Lower half of the gearbox that turns a floor robot's side brush at 150 rpm.
- Datum: brush axis at floor level; mm.
- Output gear: 24.1 across, z 27.4 to 31.2. Its 7.0 shank runs down through the case to the brush.
- Compound gear: 32.6 across, lowest face z 27.5, on a 2 mm steel pin at (14.2, 1.2). The pin spans z 24 to 38 and must be held fast.
- Motor axis at (22.9, −15.1). Its screw heads reach R11 and hang to z 35.4.
- Lid: underside z 37.5. It shares the two fixings.
- Chassis: posts with 2.3 pilot holes at (30, 18) and (3, −18), tops z 35.5. The floor bulges to z 21.5 under the brush axis, with an 8 mm hole.
- Torque at the brush: 0.03 N m, 0.12 N m in a jam.
- Hair and dust below; 50,000 a year.

In a jam the output gear's 20° teeth push with 0.12/(0.01175 × cos 20°) = 10.9 N. The bore is 5.5 mm long and bears on the 5.2 mm below its lead-in; the push comes some 4.9 mm above the middle of these. The bore's edge sees 10.9/(7 × 5.2) + 6 × 10.9 × 4.9/(7 × 5.2²) = 2.0 MPa, and a quarter of that in normal use. I choose plain PC-ABS without a bush; wear is to be tested.

The case is one injection moulding that opens along the shafts. Three round lobes follow the two gears and the motor's screw heads, with 0.3 to 0.4 mm of air and 1.4 mm walls. The floor is 1.6 mm thick.

The bearing boss reaches down to z 21.8, just above the chassis' bulge, for the longest bore that fits. A raised ring carries the output gear 0.2 mm above the floor, so that only a small face rubs. A drafted bore would spoil this: tapering from 7.27 to 7.16 mm, it would let the shank lean by 0.22 mm in 5.2 mm, or 2.4°. The gear's rim, 6.8 mm outside the ring, would then sink 0.28 mm and scrape the floor. The bore is therefore straight, 7.10 mm wide, and the rim sinks only 0.13 mm. It is short enough to leave a polished core pin without draft.

The compound gear's pin is pressed 3.4 mm deep into a 1.98 mm blind hole, and the lid steadies its upper end. The pin's boss stands 0.1 mm higher than the ring, and the output gear's teeth pass 2.2 mm from the pin's axis. Above the floor the boss is therefore only 3.6 mm wide, which leaves the teeth 0.4 mm; at 4.4 mm, its width below the floor, it would leave them none.

Two ears, 2 mm thick, lie on the posts and end flush with the rim. One pair of screws thus clamps lid, case and chassis together.

The model, in build123d:

```python
"""Side gear case, placed as in the robot: the brush axis stands at (-107, -87), and z counts up from the ground."""

import math
from build123d import *

DRAFT = 0.6
WALL = 3
PLAY = 0.3
PILOT = 2.3
PASS = 3.2
PILOT_S = 1.8
LUG, LAND = 2.0, 2.9
SIDE_PIN_Z = (24, 38)
BRUSH_AT = (-107, -87)
DISH_Z = 18.5
SIDE_MODULE = 0.5
SIDE_TEETH = (47, 10, 64)
SIDE_CASE_Z = (25.5, 27.1, 37.5, 39.2)  # underside, floor, rim, lid
SIDE_SCREWS = ((-77, -69), (-104, -105))


def toward(start, length, angle):
    return start[0] + length * math.cos(math.radians(angle)), start[1] + length * math.sin(math.radians(angle))


def bearing_of(a, b):
    return math.degrees(math.atan2(b[1] - a[1], b[0] - a[0]))


SIDE_GEAR = toward(BRUSH_AT, SIDE_MODULE * (SIDE_TEETH[0] + SIDE_TEETH[1]) / 2, 5)
SIDE_DRIVE = toward(SIDE_GEAR, SIDE_MODULE * (SIDE_TEETH[2] + SIDE_TEETH[1]) / 2, -62)


def outline(*points):
    """A closed outline; a third number rounds that corner."""
    face = Face(Wire.make_polygon([(p[0], p[1], 0) for p in points]))
    for x, y, radius in (p for p in points if len(p) > 2):
        face = face.fillet_2d(radius, [face.vertices().sort_by_distance((x, y, 0))[0]])
    return face if face.normal_at().Z > 0 else -face


def disc(radius, at=(0, 0)):
    return Face(Wire.make_circle(radius, Plane((at[0], at[1], 0))))


def band(points, width):
    """A rib of that width along a line of points."""
    ways = [bearing_of(a, b) for a, b in zip(points, points[1:])]
    turns = [(a, (b - a + 180) % 360 - 180) for a, b in zip([ways[0], *ways], [*ways, ways[-1]])]
    left, right = ([toward(p, width / 2 / math.cos(math.radians(t / 2)), a + t / 2 + side) for p, (a, t) in zip(points, turns)] for side in (90, -90))
    return outline(*left, *reversed(right))


def slot(a, b, width):
    return band([a, b], width) + disc(width / 2, a) + disc(width / 2, b)


def merged(first, *rest):
    return first.fuse(*rest)


def drafted(sketches, z0, z1, draft=DRAFT, on=Plane.XY):
    """Extrusions from z0 to z1. The sketch holds at z0, and the sides lean in toward z1 by the draft."""
    solids, way = [], math.copysign(1, z1 - z0)
    for face in (f for s in (sketches if isinstance(sketches, list) else [sketches]) for f in s.faces()):
        solid = Solid.extrude(face.moved(Location((0, 0, z0))), (0, 0, z1 - z0))
        if draft:
            solid = solid.draft([f for f in solid.faces() if abs(f.normal_at().Z) < 0.5], Plane((0, 0, z0), z_dir=(0, 0, way)), draft)
        solids.append(solid.moved(on.location))
    return solids


def pad(sketches, z0, z1, draft=DRAFT, on=Plane.XY):
    add(drafted(sketches, z0, z1, draft, on))


def pocket(sketches, z0, z1, draft=DRAFT, on=Plane.XY):
    add(drafted(sketches, z0, z1, draft, on), mode=Mode.SUBTRACT)


def turned(profile, at=(0, 0), on=Plane.XY):
    """A body of revolution from (radius, height) points."""
    return Solid.revolve(Plane.XZ * outline(*profile), 360, Axis.Z).moved(on.location * Location((at[0], at[1], 0)))


def discs(diameter, places):
    return [disc(diameter / 2, p) for p in places]


def posts(places, diameter, top, foot, on=Plane.XY):
    """Drafted posts that have that diameter at their top."""
    pad(discs(diameter, places), top, foot, -DRAFT, on)


def cored(places, diameter, mouth, end, on=Plane.XY, lead=0.3):
    """Core pins with a lead-in at the mouth. Pilot holes taper; deep seats and bores have draft up to a straight land at their end."""
    r, way, depth, slope = diameter / 2, math.copysign(1, end - mouth), abs(end - mouth), math.tan(math.radians(DRAFT))
    if diameter in (PILOT, PILOT_S):
        wide, tail = r, [(r - depth * slope, end)]
    elif depth > LAND + 1 and diameter * depth > 26:
        wide, tail = r + (depth - LAND) * slope, [(r, end - way * LAND), (r, end)]
    else:
        wide, tail = r, [(r, end)]
    return [turned([(0, mouth - way * lead), (wide + 2 * lead, mouth - way * lead), (wide, mouth + way * lead), *tail, (0, end)], p, on) for p in places]


def side_lobes(wall):
    return [disc(r + wall, at) for r, at in ((12.45, BRUSH_AT), (16.75, SIDE_GEAR), (11.4, SIDE_DRIVE))]


def side_ears():
    return [slot(p, toward(p, 6, bearing_of(p, SIDE_GEAR)), 7.6) for p in SIDE_SCREWS]


under_z, floor, rim, _ = SIDE_CASE_Z
with BuildPart() as case:
    pad(merged(*side_lobes(1.4)), rim, under_z)
    pad(side_ears(), rim, rim - LUG, 0)
    pocket(merged(*side_lobes(0)), rim, floor)
    posts([BRUSH_AT], 10.4, DISH_Z + WALL + PLAY, floor + 0.2)
    posts([SIDE_GEAR], 3.6, floor + 0.3, under_z + 1)  # clears the output gear's teeth
    posts([SIDE_GEAR], 4.4, SIDE_PIN_Z[0] - 1, under_z + 1)
    # The brush's bore is straight below its lead-in, so that the output gear can't lean onto the floor
    bore = turned([(0, floor + 0.5), (4.15, floor + 0.5), (3.55, floor - 0.1), (3.55, DISH_Z), (0, DISH_Z)], BRUSH_AT)
    add([bore] + cored([SIDE_GEAR], 1.98, floor + 0.3, SIDE_PIN_Z[0], lead=0.2) + drafted(discs(PASS, SIDE_SCREWS), rim - 3, rim + 1, 0), mode=Mode.SUBTRACT)

result = case.part
```
